The waste drains a washbasin and clamps its throat. Depths are below the bowl's seat, a recess 63 across round a 46 hole.

- The throat is 22 deep. Overflow water reaches the hole from the rear, between 7 and 16 deep, and must get in.
- A gasket, 2.4 thick when squeezed, lies on the seat. A cone seal and a 10 high backnut, G1 1/4, close the throat from below. The seal's flange is 2.4 thick when squeezed; its cone rises inside the hole to 16.4 deep and must grip plain shank, as water would follow a thread.
- The drain's union nut, also G1 1/4, needs another 10 of thread, and a flat end to seal on.
- A push latch with an M8 stud, 8 long, stands inside on the axis. Its foot belongs 30.5 below the waste's top.
- The plug's seal lands on the top in a ring 39 across.
- Water needs at least 500 mm² past the latch.
- The top is on show, under daily cleaning. Make 20,000 a year.

Threads, a sealing face and a polished top in one wet part call for brass. I hot-stamp CW617N, turn it in two set-ups, mill the openings, then polish and chrome it.

The flange is 62 across, 0.5 clear of the recess all round, and 2.5 thick. Below it the shank runs 51 down, and its lower 28 are threaded: enough for backnut and union nut one above the other. The 33 bore leaves about 3 under the thread.

Two slots, 8 high, open 8 to 16 below the seat, where the overflow arrives. They lie opposite each other, so the waste fits either way round, and solid metal between them carries the clamping pull. From the slots down to the thread, 4.5 of shank stays plain for the cone seal.

The latch screws into a web 8 thick, as deep as its stud is long. A 13 hub on two 4 mm spokes leaves windows of about 590 mm².

The part in CadQuery (millimetres):

```python
"""Waste. z = 0 is the flange's underside, 2.4 above the bowl's seat."""

import cadquery as cq

G114 = (41.91, 2.309)
M8 = (8, 1.25)
WASTE_D = 62
WASTE_T = 2.5
WASTE_L = 51
WASTE_BORE = 33
SLOT_Z, SLOT_H, SLOT_FLOOR, WEB_Z, WEB_T, HUB_D, SPOKE, WINDOW_R = -18.5, 8, 11, -28, 8, 13, 4, 4.2


WASTE_OUTSIDE = [(G114[0] / 2 - 1.6, -WASTE_L), (G114[0] / 2, 1.6 - WASTE_L), (G114[0] / 2, 0), (WASTE_D / 2, 0), (WASTE_D / 2, 1), (WASTE_D / 2 - 5, WASTE_T)]


def web_windows():
    """Two windows leave a hub for the latch on two spokes."""
    web = cq.Workplane("XY", origin=(0, 0, WEB_Z - WEB_T))
    ring = web.circle(WASTE_BORE / 2 - 0.1).circle(HUB_D / 2).extrude(WEB_T)
    spokes = web.rect(2 * WASTE_BORE, SPOKE).extrude(WEB_T)
    return ring.cut(spokes).edges("|Z").fillet(WINDOW_R)


# overflow slots
slots = (
    cq.Workplane("XY", origin=(0, 0, SLOT_Z))
    .rarray(1, 2 * SLOT_FLOOR + 20, 1, 2)
    .box(WASTE_D, 20, SLOT_H, centered=(True, True, False))
)

result = (
    cq.Workplane("XZ")
    .polyline([(0, -WASTE_L), *WASTE_OUTSIDE, (0, WASTE_T)])
    .close()
    .revolve(360, (0, 0, 0), (0, 1, 0))
    .faces(">Z")
    .workplane()
    .hole(WASTE_BORE, WASTE_T - WEB_Z)
    .faces("<Z")
    .workplane()
    .hole(WASTE_BORE, WASTE_L + WEB_Z - WEB_T)
    .faces("<Z")
    .workplane()
    .hole(M8[0])
    .cut(web_windows())
    .cut(slots)
)
```
